Function: hold one end of a robot's traverse belt on top of its steel beam, and let the belt be tensioned there. One at each beam end, 600 a year.

Datum: beam's end face, centre line and top face.

- Belt: HTD 8M, 40 mm wide, central, teeth down. The surface between its teeth lies 10.4 mm above the beam.
- A clamp plate presses on the belt's back. Its four M6 screws, 54 mm apart across and 26 mm along, centred 24 mm from the end, go on through the beam's top.
- At one beam end, two M6 jack screws at ±28.5 mm, 7 mm above the beam, push toward the end. Their tips start 48 mm from it.
- Adjustment: 8 mm along the beam.
- Pull: 1,100 N of tension plus 1,114 N of drive force.
- Room: 104 mm across; lugs begin 54 mm from the end.

With the carriage close by, the short strand takes nearly all the drive force, so I count on 2,200 N. Six grooves at 8 mm pitch share it, about 370 N a tooth. That makes the anchor 48 mm long, which also puts its inner face at the jack screws' tips.

It is milled from 6061 bar: teeth, outline and slots from one side, then the back. The grooves run straight across the full 68 mm width, so one cutter makes them in plain passes. They are 3.6 mm deep and leave 6.8 mm of metal below.

The four clamp screws pass through slots 6.6 mm wide and 14.6 mm long, which give the 8 mm of adjustment. They lie 3.7 mm outside the belt's edges, so the belt needs no holes. Only one beam end has jack screws, but both anchors have slots, so there is a single part to make and stock.

The model, in CadQuery:

```python
"""Belt anchor. The beam's end face lies at y = -322 and its top face at z = 445; the beam runs from there toward +y, with its centre line at x = 0."""

import cadquery as cq

CLEARANCE = {3: 3.4, 4: 4.5, 5: 5.5, 6: 6.6, 8: 9, 10: 11}  # ISO 273 medium


class HTD8:
    """A belt profile to ISO 13050; back and land are measured from the cords."""
    pitch = 8
    back = 1.5
    land = 0.7
    depth = 3.4
    groove = 5.2


BEAM_H = 175
BEAM_Z = 270
BEAM_Y0 = -322
BEAM_TOP = BEAM_Z + BEAM_H
ANCHOR_W, ANCHOR_L, ANCHOR_TRAVEL = 68, 48, 8
TRAVERSE_BELT_BACK = 457.6
TRAVERSE_BELT_LAND = TRAVERSE_BELT_BACK - HTD8.back - HTD8.land

wide = CLEARANCE[6]

anchor = (
    cq.Workplane("XY", origin=(0, BEAM_Y0 + ANCHOR_L / 2, BEAM_TOP))
    .box(ANCHOR_W, ANCHOR_L, TRAVERSE_BELT_LAND - BEAM_TOP, centered=(True, True, False))
    # belt teeth
    .faces(">Z").workplane()
    .rarray(1, HTD8.pitch, 1, ANCHOR_L // HTD8.pitch)
    .rect(ANCHOR_W, HTD8.groove)
    .cutBlind(-(HTD8.depth + 0.2))
    # The anchor is jacked along these slots until the belt has its tension.
    .faces("<Z").workplane()
    .rarray(54, 26, 2, 2)
    .slot2D(wide + ANCHOR_TRAVEL, wide, 90)
    .cutThruAll()
)

result = anchor
```
